When a drilling rig breaks a rod joint, two sliding jaws hold the lower rod. The torque tries to turn the jaws out of line, and this piece must stop them. One stands on each side.

Datum: the rod's axis; x forward along the jaws' travel.

- Jaws: 280 wide, 50 thick. Closed on a 76 mm rod, their flanks lie at x = -84 to -34 and 34 to 84; on the thickest, 150 mm, at -127 to -77 and 77 to 127. Their back corners are rounded to 4. Open, the rear flank goes back to -177.
- Steel plates above and below, 130 apart.
- Slotted steel plates that guide the jaws: y = 118 to 130 on each side, x = -210 to 125, welded in before this piece.
- Free space: outward to y = 207, forward to x = 132, rearward to x = -437.
- Load: 4,800 Nm on a 76 mm rod puts 41 kN on one flank.
- Mud and cement water; no lubrication.
- 50 a year.

The piece is a straight track for the jaws and a beam between two plates, so I make it a plain rectangle of S355, cut by laser and welded in above and below. There is nothing to machine but a weld bevel.

It stands 0.5 mm from the jaw's flank, which leaves the jaw free in dirt. Its length runs from x = -210 to 125. That covers both jaws wherever they grip, but for 2 mm of the front one's rounded corner on the thickest rod, and the rear one when it is fully open.

The thickness follows from bending. With both edges welded, 41 kN in the middle of the 130 mm between the plates gives 41,000 x 130 / 8 = 666 Nm. If the load spreads over 150 mm of length, 15 mm of plate sees 118 MPa. At 10 mm it would be 266, with little left for a sudden joint break.

That sum needs clamped edges, and square ones do not give them. The slotted plates leave 10.5 mm on the inner side, too little for a torch, and a fillet on the outside alone acts as a hinge: the moment doubles to 1,333 Nm and the stress to 237 MPa, and each push of the jaw opens the weld at its root. So both long edges have a bevel of 13 mm at 45 degrees from the outer face, and the piece is 126 high, which leaves a root gap of 2 at each edge: the weld goes right through. Turned over, the same piece fits the other side.

The model, in FreeCAD:

```python
"""Jaw wall."""

import FreeCAD as App
import Part
from FreeCAD import Vector

CLAMP_Z = 98
CLAMP_IN = 65
CLAMP_END = 1305
JAW_WALL_X = 970
JAW_WALL_T = 15
ROOT_FACE = 2
ROOT_GAP = 2  # at each long edge


def make_jaw_wall():
    """The jaws bear on it under the spindle's torque.
    x is counted from the rig's slewing axis, with the rod's axis at x = 1180, and z from the ground;
    y = 0 is the middle of the plate's thickness, which stands 148 from the rod's axis.
    The outer face is toward +y, and its long edges are bevelled for a weld right through; the other side's piece is turned over about x."""
    plate = Part.makeBox(CLAMP_END - JAW_WALL_X, JAW_WALL_T, 2 * (CLAMP_IN - ROOT_GAP),
                         Vector(JAW_WALL_X, -JAW_WALL_T / 2, CLAMP_Z - CLAMP_IN + ROOT_GAP))
    long_edges = [e for e in plate.Edges
                  if e.CenterOfMass.y > JAW_WALL_T / 2 - 0.01 and e.BoundBox.XLength > 1]
    return plate.makeChamfer(JAW_WALL_T - ROOT_FACE, long_edges)


result = make_jaw_wall()
Part.show(result)
```
